The rear bearing of a mains cooling fan must be closed off from coolant spray and fine chips, to IP44. Positions count forward from the fan's mounting face.

The bearing's hub ends at 3.5 mm with a flat rim, 22.8 mm inside and 28 mm outside. The 8 mm shaft ends at 0.8 mm and turns at 2,550 rpm, with a 12 mm retaining ring on it. A fixed connection cover, fitted after this part, has its inner face at 2.3 mm, is 2 mm thick and has a 27.3 mm hole on the axis. Mains wiring lies under that cover, round the hub. The host's bracket, behind the mounting face, has a 30 mm clear hole.

With the cover off, a fitter must get at the retaining ring without tools. The fan may be set down on this part: 2.2 kg x 9.81 = 22 N. We build 50,000 fans a year, with one in each.

Hub and cover leave a slot 3.5 - 2.3 = 1.2 mm wide, and that is enough to hold a cap. It is a hat whose 1.2 mm brim, 30 mm across, fills the slot. With the cover on it can't come out; with the cover off it lifts away by hand.

The hat is 27 mm across and passes the cover's hole with 0.15 mm a side. Its brim laps 1.35 mm under the cover, which stops chips without a gasket; spray is to be tested.

Inside, the roof stays 1.6 mm clear of the turning shaft. Outside, it stands 2 mm beyond the mounting face, 1.5 mm clear all round in the bracket's hole. When the fan is set down, the side wall passes the 22 N straight to the hub's rim.

Flame-retardant nylon suits a place beside mains wiring, and coolant doesn't rust it. Walls are 1.2 mm throughout, so they cool evenly, and the sides taper by 0.1 mm to leave a plain two-plate mould.

The model, in OpenSCAD:

```openscad
// Rear cap. A hat over the shaft's end, its brim between hub and cover. z = 0 is the brim's seat.

$fn = 180;

HUB_AT = 3.5;
LID_AT = 2.3;
CAP_D = 27;
CAP_PROUD = 2;
CAP_WALL = 1.2;
CAP_BRIM_D = 30;

// The arc that rounds corner c between its neighbours a and b.
function rounded(a, c, b, radius, steps = 16) =
    let (
        u = (a - c) / norm(a - c),
        v = (b - c) / norm(b - c),
        half = acos(u * v) / 2,
        centre = c + (u + v) / norm(u + v) * radius / sin(half),
        start = c + u * radius / tan(half) - centre,
        from = atan2(start[1], start[0]),
        sweep = sign(cross(c - a, b - c)) * (180 - 2 * half)
    )
    [for (i = [0 : steps])
        let (t = from + sweep * i / steps)
        centre + radius * [cos(t), sin(t)]];

r = CAP_D / 2;
top = -HUB_AT - CAP_PROUD;
brim = LID_AT - HUB_AT;
corners = [
    [0, top],
    [r - 0.1, top],
    [r, brim],
    [CAP_BRIM_D / 2, brim],
    [CAP_BRIM_D / 2, 0],
    [r - CAP_WALL, 0],
    [r - CAP_WALL - 0.1, top + CAP_WALL],
    [0, top + CAP_WALL]
];

rotate_extrude()
    polygon(concat(
        [corners[0]],
        rounded(corners[0], corners[1], corners[2], 1.2),
        [for (i = [2 : 5]) corners[i]],
        rounded(corners[5], corners[6], corners[7], 0.5),
        [corners[7]]
    ));
```
